The last intermediate gear of a servo links a 9-tooth steel pinion to the output gear. Heights are from the top of the free gear below it. The driving pinion (module 0.2, shift +0.5) is 5.6 mm away, with teeth from -0.3 to 2.05, and the bush above that pinion starts at 2.15. The output gear has 29 teeth of module 0.3, shift -0.2; it stands 6.18 mm away on the opposite side, from 2.15 to 4.95, with a 2.4 mm stem below. All teeth are 20 degrees. Gear and 1.49 mm hardened pin turn together, and a bush faces them at 5.15. Side walls are 10.2 mm apart. At stall the gear passes about 0.2 N m. Annual quantity: 30,000, greased.

Stall puts 0.2 / 0.0047, about 43 N, on the wheel's teeth and 0.2 / 0.0018, about 110 N, on the pinion's. A pressed joint between the two would have to carry the whole 0.2 N m, so they are one piece.

The wheel sits directly against the pinion, which leaves a hob no room to run out. I therefore have both sets of teeth metal injection moulded in 16MnCr5 and case-hardened.

The wheel has 47 teeth, a 1.8 mm face and tips at 9.6 mm, which clears the output stem by 0.18 mm. The pinion has 12 teeth, shifted by +0.3, and is 3.2 mm long, so it reaches past both sides of the output gear.

The bore is 1.54 mm. Its 0.05 mm of play is for a retaining compound, since only the friction of the pin's bushes turns against that joint, and the gear can be centred by its teeth while it sets.

The model, in CadQuery:

```python
"""Third gear. Wheel and pinion in one piece, since it carries the last two stages' load.

Z = 0 is the wheel's underside, 0.05 above the top of the free gear below. WHEEL_3_Z and OUTPUT_Z are heights from the servo's bottom face.
"""

import math
import cadquery as cq

PRESSURE_ANGLE = 20
FINE, COARSE = 0.2, 0.3  # modules of stages 1 to 3, and of stage 4
# module, teeth, shift, tip_d, thinning; the thinning of two mates is their backlash
WHEEL_3 = (FINE, 47, -0.5, 9.6, 0.025)
PINION_3 = (COARSE, 12, 0.3, 4.38, 0.005)
ROOT_R = 0.35  # modules
TOOTH_CHAMFER = 0.2  # on the pinions' ends that slide into mesh
WHEEL_3_Z, WHEEL_3_T = 18.9, 1.8
OUTPUT_Z, OUTPUT_T = 21.0, 2.8
END_PLAY = 0.1
GEAR_3_L = OUTPUT_Z + OUTPUT_T + END_PLAY - WHEEL_3_Z
TOP_BUSH = (1.5, 2.5, 2.0)  # bore, outside, length
BUSH_PLAY = 0.01  # off the ground journals
CENTRE_PIN_D = TOP_BUSH[0] - BUSH_PLAY
PIN_CHAMFER = 0.2
BOND_PLAY = 0.05  # the third gear is bonded on the centre pin in a nest that centres its teeth


def gear_profile(gear, z=0.0):
    """Involute teeth with rounded roots, and one tooth on +X."""
    module, teeth, shift, tip_d, thinning = gear
    tip = tip_d / 2
    angle = math.radians(PRESSURE_ANGLE)
    pitch, round_r = module * teeth / 2, module * ROOT_R
    base, root = pitch * math.cos(angle), pitch + module * (shift - 1.25)
    radial = base > root + 1.25 * round_r  # small gears have radial flanks under the base circle
    foot = max(base, root + round_r)
    involute = lambda a: math.tan(a) - a
    thickness = module * (math.pi / 2 + 2 * shift * math.tan(angle)) - thinning
    half = lambda r: thickness / (2 * pitch) + involute(angle) - involute(math.acos(min(1, base / r)))
    at = lambda r, a: (r * math.cos(a), r * math.sin(a))
    flank = [(r, half(r)) for r in (foot + (tip - foot) * share for share in (0, 0.1, 0.3, 0.65, 1))]
    bulge = round_r * (1 - math.sqrt(0.5))
    fillet_points = [(root, half(foot) + round_r / root), (root + bulge, half(foot) + bulge / root), (root + round_r if radial else foot, half(foot))]
    step = 2 * math.pi / teeth
    root_a = fillet_points[0][1]
    profile = cq.Workplane("XY", origin=(0, 0, z)).moveTo(*at(root, -root_a))
    for middle in (k * step for k in range(teeth)):
        # each side's points run from the root to the tip
        rise, fall = ([at(r, middle + side * a) for r, a in fillet_points + flank] for side in (-1, 1))
        profile = profile.threePointArc(rise[1], rise[2])
        if radial:
            profile = profile.lineTo(*rise[3])
        profile = (
            profile.threePointArc(rise[4], rise[5])
            .threePointArc(rise[6], rise[7])
            .threePointArc(at(tip, middle), fall[7])
            .threePointArc(fall[6], fall[5])
            .threePointArc(fall[4], fall[3])
        )
        if radial:
            profile = profile.lineTo(*fall[2])
        profile = (
            profile.threePointArc(fall[1], fall[0])
            .threePointArc(at(root, middle + step / 2), at(root, middle + step - root_a))
        )
    return profile.close()


def pinion(gear, z, length):
    """A pinion's teeth from z up, chamfered at the top."""
    module, teeth, shift, tip_d, thinning = gear
    tip_r, top = tip_d / 2, z + length
    chamfer = (
        cq.Workplane("XZ")
        .polyline([(tip_r - TOOTH_CHAMFER, top), (tip_r + TOOTH_CHAMFER, top - 2 * TOOTH_CHAMFER), (tip_r + TOOTH_CHAMFER, top)])
        .close()
        .revolve(360, (0, 0, 0), (0, 1, 0))
    )
    # a tooth space on +X
    return gear_profile(gear, z).extrude(length).cut(chamfer).rotate((0, 0, 0), (0, 0, 1), 180 / teeth)


def gear_bore(diameter, length, lead_in):
    """A through bore with a chamfer at each end."""
    r = diameter / 2
    return (
        cq.Workplane("XZ")
        .polyline([(0, 0), (r + lead_in, 0), (r, lead_in), (r, length - lead_in), (r + lead_in, length), (0, length)])
        .close()
        .revolve(360, (0, 0, 0), (0, 1, 0))
    )


result = (
    gear_profile(WHEEL_3)
    .extrude(WHEEL_3_T)
    .union(pinion(PINION_3, WHEEL_3_T, GEAR_3_L - WHEEL_3_T))
    .cut(gear_bore(CENTRE_PIN_D + BOND_PLAY, GEAR_3_L, PIN_CHAMFER))
)
```
